The turret of a welding robot has a cast pocket in its side. It needs a closure on which the user can mount air and water connections.

Positions (u forward, v down) are in mm from the opening's upper rear corner.
- Opening: (0, 0), (166, 0), (226, 90), (226, 122), (0, 122).
- Flat cast face around it: about 20 mm wide on every side.
- A lifting lug stands out over the face from the rear end to u = 23, with its underside at v = -8.
- Four connections with M20 x 1.5 threads, 10 mm long and 25 mm across, each to be tightened with a tool.
- A screw point for an earth lead.
- Hoses are pulled by hand; there is weld spatter.
- 300 a year.

The connections decide the thickness. Cut straight into the plate, an M20 x 1.5 thread in 4 mm has 2.7 turns, enough for hand-pulled hoses and with no nuts behind the plate. So it is 4 mm S235, laser-cut flat, tapped and powder coated. All five threads are plugged for coating, and a patch 12 mm across round the earth thread is masked on the outer face, so that the lead's lug lies on bare steel. The rim screws are drawn without washers, so their heads lie on the coat and the plate has no sure metal path to the turret. One of them must get a toothed washer, which bites through the coat and joins the two.

The outline follows the opening with an overlap of 18 to 20 mm on most sides. Under the lifting lug the top edge drops to v = -6, which keeps it 2 mm clear. Farther forward it rises again to -18, and the front corner is cut on the slant like the pocket.

The four threads form a group of 40 by 36 mm. Between bodies 25 mm across that leaves at least 11 mm for a tool. An M5 thread beside them takes the earth lead.

Seven M5 screws run round the rim, all outside the opening.

CAD program (CadQuery, mm):

```python
"""Fitting plate, drawn where it sits on the turret: from the middle of the robot's mounting face, x to the rear and z up.
The opening's upper rear corner lies at x = -122, z = -346, so u = -122 - x and v = -346 - z. The cast face is at y = -247."""

import cadquery as cq

CLEARANCE = {3: 3.4, 4: 4.5, 5: 5.5, 6: 6.6, 8: 9, 10: 11, 12: 13.5, 16: 17.5, 20: 22}

BLOCK_Y = (-247, 48)
THICKNESS = 4
FITTING_PLATE_SCREWS = [(-111, -352), (-111, -479), (-235, -479), (-359, -479), (-357, -432), (-294, -337), (-200, -336)]  # M5
FITTING_EARTH_SCREW = (-241, -410)  # for the earth lead of the user's fittings
FITTING = (20, 1.5, 10)
FITTINGS = [(x, z) for x in (-202, -162) for z in (-402, -438)]

middle = BLOCK_Y[0] - THICKNESS / 2
sloped_corners = (
    cq.selectors.NearestToPointSelector((-298, middle, -328))
    + cq.selectors.NearestToPointSelector((-367, middle, -430))
)

result = (
    cq.Workplane("XZ", origin=(0, BLOCK_Y[0], 0))
    .polyline([(-102, -340), (-160, -340), (-168, -328), (-298, -328), (-367, -430), (-367, -488), (-102, -488)])
    .close()
    .extrude(THICKNESS)
    .edges(sloped_corners)
    .fillet(10)
    .edges("|Y and (>X or <Z)")
    .fillet(4)
    .faces("<Y")
    .workplane(origin=(0, BLOCK_Y[0] - THICKNESS, 0))
    .pushPoints(FITTING_PLATE_SCREWS)
    .hole(CLEARANCE[5])
    .pushPoints([FITTING_EARTH_SCREW])
    .hole(5)
    .pushPoints(FITTINGS)
    .hole(FITTING[0])
)
```
